Please design the leg of a toy spider: root, raised knee, shin and claw, glossy black. Each toy has eight, four a side, and we build 100,000 toys a year. The legs only swing, about 8 degrees each way, and never touch the floor; keep the claw at least 8 mm above it.

The leg plugs into a moving socket whose axis is level, 25 mm above the floor. From its mouth inward, the socket is 6.5 wide and 6.1 high for 8.3 mm, with a 45 degree flare over the first 0.5 mm. A throat 3.6 wide and 6.06 high follows, and from 12.3 to 14.3 mm deep there is a window 4.9 wide. Neighbouring legs leave 16 mm of width at the root. Stay within 120 mm of the mouth and 80 mm of the floor. Children will lift the toy, up to 4.4 N, by one claw. A customer should be able to fit a replacement by hand.

At 800,000 a year this is a moulding, and making it symmetrical lets one shape fill all eight places. ABS gives the gloss and enough spring for a snap.

The peg does two jobs. Its first 8 mm, 6.4 × 6 with a 1.6 mm hole through the middle, carries the bending. Beyond that, two prongs 3.5 mm wide over both, with a 1.6 mm slit between them, pass the throat, and their 0.4 mm barbs open into the window. The peg flares by 0.5 mm a side at its root to soften the corner.

Lifted by the claw, the peg sees 4.4 × 108 / 38.4 = 12 MPa. It would yield at about 15 N, so a hard fall can still break it.

The leg is a channel open below, with walls of about 0.8 to 1.6 mm at the thigh and four 1.3 mm webs across it. That saves mass and avoids sink marks. The parting line follows the widest line of the leg. The claw is cut off 10 mm above the floor.

CAD program (build123d, mm):

```python
"""Leg. One moulding from the peg to the tip of the claw; its origin lies on the floor under the root discs."""

import math
from build123d import *

WALL = 1.5
DRAFT = 0.6
LEG_DISC, LEG_DISC_Z, LEG_DISC_HALF, LEG_TIP_Z = 14.6, 22, 7.4, 10
THIGH = [(-7.3, 22, 28.8, 4.8, 4.4, 1.2), (1, 22, 38.8, 4.8, 4.1, 1.6), (7.5, 22, 45, 4.8, 4.1, 1.6), (13.3, 46, 50, 4.8, 4.3, 1.4), (14, 53.5, 55.2, 4.9, 4.6, 1), (31, 57.3, 64, 4.9, 4, 1)]
KNEE = [(14.2, 53.6, 56, 5.4, 4.9, 1.2), (38, 58.5, 74.6, 6.4, 4.6, 1.8)]
KNEE_EDGE = [(33, 72), (35.8, 65), (37.3, 58.4), (36, 52), (32.5, 47), (27.3, 43)]
SHIN = [(30, 57.3, 65.3, 4.6, 4.1, 1.5), (38, 58, 65.6, 4.5, 4.1, 1.5), (48, 55.5, 64.3, 4.5, 4.1, 1.5), (61, 51.6, 59.8, 4.4, 4, 1.5)]
CLAW = [(59, 52.4, 68.6, 5.5, 4.8, 2.2), (67, 48.6, 63, 5.3, 4.6, 2.3), (75, 43.2, 56, 4.9, 4.2, 2.4), (83, 35.3, 46.8, 4.3, 3.7, 2.5),
        (90, 26, 36.3, 3.6, 3.1, 2.5), (95, 17, 26.7, 3, 2.5, 2.5), (99, 7.7, 17, 2.5, 2.1, 2.3), (102, 0, 7.5, 2.1, 1.8, 2)]
THIGH_UNDER = [(0, 14.9), (6, 17), (12, 23), (18, 32.5), (23.3, 41.8)]
SHIN_UNDER = [(23.3, 41.8), (31, 44), (41, 46.4), (50, 47), (60, 46.4)]
CLAW_UNDER = [(59.4, 44.6), (69.5, 39.6), (80, 31.4), (89, 21.3), (95, 10)]
LEG_CHANNEL = [(-5, 12, 3.1), (-4.8, 29.1, 3.1), (1, 36.4, 3.1), (15, 49.5, 3.1), (16.5, 55.4, 3.4), (32, 67.6, 3.3), (32.6, 64, 2.7), (38, 64.1, 2.6), (48, 62.8, 2.5), (61.8, 57.9, 2.7), (62.5, 64.6, 3.6),
               (75, 54, 3.2), (83, 44.5, 2.7), (90, 33.6, 2.1), (94, 25, 1.5), (96.5, 18, 1)]  # x, ceiling, half width
LEG_WEBS, WEB_T = [(13, 22), (23, 39), (36, 44), (49, 46)], 1.3  # x and foot of the webs across the channel
LEG_PEG, PEG_SOLID, LEG_PEG_L = (6.4, 6), 8, 14  # width and height; its solid length bears the leg, and two prongs beyond it snap
PEG_FLARE = 0.5  # at its root; the peg yields at about 15 N on the claw, 3.4 times the 4.4 N of a lift
PRONGS, PEG_SLIT, BARB, BARB_L = 3.5, 1.6, 0.4, 1.7
ROCKER_Z = 25


def tan(degrees):
    return math.tan(math.radians(degrees))


def post(d, root, tip, x=0, y=0, draft=DRAFT):
    """A boss or core pin along z: d across at its tip, and wider toward its root by the draft."""
    place = Plane((x, y, root), x_dir=(1, 0, 0), z_dir=(0, 0, tip - root))
    if not draft:
        return Solid.make_cylinder(d / 2, abs(tip - root), place)
    return Solid.make_cone(d / 2 + abs(tip - root) * tan(draft), d / 2, abs(tip - root), place)


def grown(points, by):
    """The polygon with every side moved outward."""
    sides = list(zip(points, points[1:] + points[:1]))
    sense = math.copysign(1, sum(a[0] * b[1] - a[1] * b[0] for a, b in sides))
    normals = [Vector(b[1] - a[1], a[0] - b[0]).normalized() * sense for a, b in sides]
    return [tuple(Vector(p) + (m + n) * (by / (1 + m.dot(n))))[:2] for p, m, n in zip(points, normals[-1:] + normals, normals)]


def prism(points, root, tip, draft=DRAFT):
    """A wall or pocket along z: the polygon at its tip, and wider toward its root by the draft."""
    ends = ((grown(points, abs(tip - root) * tan(draft)), root), (points, tip))
    return Solid.make_loft([Wire.make_polygon([(x, y, z) for x, y in outline]) for outline, z in ends], ruled=True)


def block(x0, x1, y0, y1, root, tip, draft=DRAFT):
    return prism([(x0, y0), (x1, y0), (x1, y1), (x0, y1)], root, tip, draft)


def both_sides(half):
    """A symmetric outline from its half at y >= 0."""
    return half + [(x, -y) for x, y in reversed(half) if y]


def across(sketch, half):
    """A side view, x and z, drawn out to both sides."""
    return Solid.extrude(Plane.XZ.offset(half) * sketch.face(), (0, 2 * half, 0))


def limb(rows, ruled=False, flank=1.1):
    """A length of leg: widest at its parting line, with a rounded back. Its underside is cut afterwards."""
    rings = []
    for x, part, top, wide, narrow, crown in rows:
        low, foot, shoulder = part - 45, wide - 45 * tan(flank), top - crown
        sides = Wire.make_polygon([(x, -narrow, shoulder), (x, -wide, part), (x, -foot, low), (x, foot, low), (x, wide, part), (x, narrow, shoulder)], close=False)
        back = Edge.make_bezier(*[(x, narrow * k, shoulder + crown * rise) for k, rise in ((1, 0), (0.97, 0.85), (0.7, 0.95), (0, 1.25), (-0.7, 0.95), (-0.97, 0.85), (-1, 0))])
        rings.append(Wire([*sides.edges(), back]))
    return Solid.make_loft(rings, ruled)


def channel(rows):
    """The room inside a leg, open below."""
    foot = lambda top, half: half + top * tan(DRAFT)
    return Solid.make_loft([Wire.make_polygon([(x, -half, top), (x, half, top), (x, foot(top, half), 0), (x, -foot(top, half), 0)]) for x, top, half in rows], ruled=True)


def disc_room():
    """Cores out the root discs from below."""
    return block(-4, 4, WALL + 0.1 - LEG_DISC_HALF, LEG_DISC_HALF - WALL - 0.1, 10, LEG_DISC_Z + 4)


root, r = THIGH[0][0], LEG_DISC / 2
with BuildSketch() as upper:
    with BuildLine():
        ThreePointArc((root, LEG_DISC_Z), (-5, LEG_DISC_Z - 5), THIGH_UNDER[0])
        Spline(*THIGH_UNDER)
        Spline(*SHIN_UNDER)
        Polyline(SHIN_UNDER[-1], (SHIN_UNDER[-1][0], 80), (root + 1, 80), (root, LEG_DISC_Z))
    make_face()
with BuildSketch() as shield:
    with BuildLine():
        Spline(*KNEE_EDGE)
        Polyline(KNEE_EDGE[-1], (KNEE[0][0] - 1, KNEE[0][1] + 0.5), (KNEE[0][0] - 1, KNEE_EDGE[0][1]), KNEE_EDGE[0])
    make_face()
with BuildSketch() as claw:
    with BuildLine():
        Spline(*CLAW_UNDER)
        Polyline(CLAW_UNDER[-1], (110, LEG_TIP_Z), (110, 75), (61.5, 75), (CLAW[0][0] + 0.2, CLAW[0][1]), CLAW_UNDER[0])
    make_face()
with BuildPart() as leg:
    add([limb(THIGH, True) & across(upper.sketch, 10), limb(SHIN) & across(upper.sketch, 10)])
    add(limb(KNEE, True, 3) & across(shield.sketch, 10))
    add(limb(CLAW, flank=1.5) & across(claw.sketch, 10))
    with BuildSketch(Plane.XY.offset(LEG_DISC_Z)) as discs:
        with BuildLine():
            Polyline((0, 2), (r - 0.1, 2), (r - 0.1, LEG_DISC_HALF - 1.2))
            RadiusArc((r - 0.1, LEG_DISC_HALF - 1.2), (r - 1, LEG_DISC_HALF - 0.3), -1)
            Polyline((r - 1, LEG_DISC_HALF - 0.3), (0, LEG_DISC_HALF), (0, 2))
        make_face()
        mirror(about=Plane.XZ)
    revolve(axis=Axis((0, 0, LEG_DISC_Z), (0, 1, 0)))
    add(channel(LEG_CHANNEL) - [block(x - WEB_T / 2, x + WEB_T / 2, -6, 6, 70, foot) for x, foot in LEG_WEBS], mode=Mode.SUBTRACT)
    add(disc_room(), mode=Mode.SUBTRACT)
    add(post(2.4, 70, 65.2, 40.5, 0, 0), mode=Mode.SUBTRACT)  # the round mark behind the knee
    tip, half, step, prong = root - LEG_PEG_L, LEG_PEG[0] / 2, root - PEG_SOLID, PRONGS / 2
    catch = tip + BARB_L - 0.05
    with BuildSketch(Plane.XY.offset(ROCKER_Z)):  # the barbs' backs lean 20 degrees: a pull of about 40 N takes a leg out
        Polygon(*both_sides([(root + 1, half + PEG_FLARE), (root, half + PEG_FLARE), (root - PEG_FLARE, half), (step + 0.4, half), (step, half - 0.4), (step, prong), (catch, prong),
                             (catch - BARB * tan(20), prong + BARB), (tip + 1.1, prong + BARB), (tip, prong - 0.2)]), align=None)
        with Locations((tip, 0)):
            SlotOverall(2 * (LEG_PEG_L - PEG_SOLID + 0.5), PEG_SLIT, mode=Mode.SUBTRACT)
        with Locations((root - PEG_SOLID / 2, 0)):
            Circle(PEG_SLIT / 2, mode=Mode.SUBTRACT)
    extrude(amount=LEG_PEG[1] / 2, both=True)

result = leg.part
```
